In a disinfecting robot, fog forms over a shallow pool and is blown up a mast. This part is the upright chamber round that pool. It stands in the disinfectant tank and keeps the two liquids' levels apart. Heights are from its foot.

- Below: a polypropylene floor with a 114.8 mm spigot.
- Tank: polypropylene, its top 178 mm up with a 125.2 mm hole; the joint must be tight.
- Above: a lid with a 114.5 mm plug, 25 mm deep, sealed by an O-ring. Two M5 threads lie opposite each other, left and right, 8 mm under its flange. The whole case ends 271 mm up.
- A float valve, 43 mm up, needs an 18 mm hole. It must shut when the roof tilts backward.
- A blower with a 20 mm outlet and a cable grommet for a 10 mm hole must stay above the tank's liquid.
- The fog module, 106 mm across, is changed from above.
- Disinfectant inside and out; 300 a year.

The neighbours call for a 115 mm bore inside a 125 mm outside, which is a plain tube with a 5 mm wall. Polypropylene withstands the disinfectant and welds to the tank and floor, which are the same plastic. Stock 125 mm pipe doesn't fit as it comes: its outside may measure up to about 126 mm, too much for the tank's 125.2 mm hole, and its bore varies too much for the lid's O-ring. So pipe with a 7.1 mm wall is sawn to 238 mm, turned to 125 mm outside and 115 mm inside, and drilled in a jig. It needs no mould.

The holes set the length. The blower's 20 mm hole sits at 197 mm, its lower edge 9 mm above the tank's top. The lid's plug begins at 213 mm, 6 mm above that hole. The lid's two screws pass through 5.5 mm holes at 230 mm, and the pipe ends 8 mm higher as the flange's seat.

The lid's O-ring is about 116 mm across before it enters the 115 mm bore, and a square top edge could cut it. So the bore opens to 118 mm at the top, tapering over 4 mm, which leaves the flange a seat 3.5 mm wide. The ring also passes the two screw holes, so their inner edges are rounded by 0.5 mm.

The valve's hole is at the rear. When the roof tilts back, the pool runs there, lifts the float and shuts the valve. The 10 mm cable hole is at the blower's height, turned a quarter round. The smooth bore lets the 106 mm module out upward, once the valve is out.

The model, in CadQuery:

```python
"""Mist chamber. X points forward, Y left, Z up from the ground under the machine: the chamber's foot is at z = 1207, its axis at x = 195, y = 0."""

import cadquery as cq

MAST_X = 195
PLINTH_Z = 1197
PORT_SEAT = 18
CASE_FLOOR = PLINTH_Z + 2
AGENT_WALL = 4
CHAMBER_D = 125
CHAMBER_WALL = 5
CHAMBER_TOP = 1445
BLOWER_Z = 1404
SOCKET_SCREW_Z = 1437
LEAD_IN = (118, 4)  # opens the bore for the lid's O-ring: width at the top, and depth
POOL_FLOOR = 4

BLOWER_AT = (MAST_X - CHAMBER_D / 2, 0, BLOWER_Z)
FLOAT_AT = (MAST_X - CHAMBER_D / 2, 0, 1250)  # at the rear, so that it shuts when the roof lid is raised
MODULE_Z = CASE_FLOOR + AGENT_WALL + POOL_FLOOR
MIST_LEAD_AT = (MAST_X, -CHAMBER_D / 2, BLOWER_Z)

bore, (mouth, deep) = CHAMBER_D / 2 - CHAMBER_WALL, LEAD_IN

chamber = (
    cq.Workplane("XZ", origin=(MAST_X, 0, 0))
    .polyline([
        (bore, MODULE_Z),
        (CHAMBER_D / 2, MODULE_Z),
        (CHAMBER_D / 2, CHAMBER_TOP),
        (mouth / 2, CHAMBER_TOP),
        (bore, CHAMBER_TOP - deep),
    ])
    .close()
    .revolve(360, (0, 0, 0), (0, 1, 0))
)

for place, d in ((BLOWER_AT, 20), (FLOAT_AT, PORT_SEAT)):
    chamber = chamber.cut(cq.Workplane("YZ", origin=place).circle(d / 2).extrude(9))
chamber = chamber.cut(cq.Workplane("XZ", origin=MIST_LEAD_AT).circle(10 / 2).extrude(-9))

socket_screws = (
    cq.Workplane("XZ", origin=(MAST_X, 0, SOCKET_SCREW_Z))
    .circle(5.5 / 2)
    .extrude(CHAMBER_D / 2, both=True)
)
chamber = chamber.cut(socket_screws)

# the O-ring passes the screws' holes
chamber = (
    chamber.edges()
    .filter(lambda e: abs(e.Center().z - SOCKET_SCREW_Z) < 3 and abs(e.Center().y) < bore + 0.1)
    .fillet(0.5)
)

result = chamber
```
